Under each rotor of a six-rotor spraying drone is a motor housing, open below, with a speed controller inside. This part closes it against splashes. From the rotor's axis, with x pointing outward, the housing runs from x -44 to 43 and 25 mm to each side, with its two outer corners cut off by 10 mm. Draft makes its lower edge 0.4 mm smaller all round. M3 threads open downward at x -38 and 28, y ±19.5.

On four of the six housings the foot of a nozzle rod is clamped under the two outer screws, and a 6 mm hose comes down at x 33. All six housings should take the same part, and any water that gets in must run out. There is mud, sun and chemical spray. We need 6,000 a year.

One flat plate does the job for all six housings. I mould it in glass-filled nylon, 2 mm thick, because the nozzle's foot is clamped against it and a soft plastic would creep and let the screws go slack. At 6,000 a year a simple flat mould is soon paid for, and the holes come with it.

The outline is the housing's plan less 0.5 mm, so the edge stays just inside the drafted wall and nothing catches on it. Four 3.4 mm holes take the screws.

A slot of 12 x 9 mm at x 32 passes the hose with room to move. On the two housings without a nozzle the same slot is the drain, which saves a second version.

The part in CadQuery (millimetres):

```python
"""Pod cover."""

import cadquery as cq

POD_BACK = -44
POD_FRONT = 43
POD_HALF = 25
POD_CORNER = 10
COVER_T, COVER_SCREWS = 2, [(x, y) for x in (-38, 28) for y in (-19.5, 19.5)]
ROD_X = 33

POD_PLAN = [(POD_BACK, -POD_HALF), (POD_FRONT - POD_CORNER, -POD_HALF), (POD_FRONT, POD_CORNER - POD_HALF),
            (POD_FRONT, POD_HALF - POD_CORNER), (POD_FRONT - POD_CORNER, POD_HALF), (POD_BACK, POD_HALF)]

cover = (
    cq.Workplane("XY")
    .polyline(POD_PLAN)
    .close()
    .offset2D(-0.5, "intersection")
    .extrude(COVER_T)
    .edges("|Z")
    .fillet(2)
    .faces(">Z")
    .workplane(origin=(0, 0, 0))
    .pushPoints(COVER_SCREWS)
    .hole(3.4)
    .pushPoints([(ROD_X - 1, 0)])  # hose way and drain
    .slot2D(12, 9)
    .cutThruAll()
)

result = cover
```
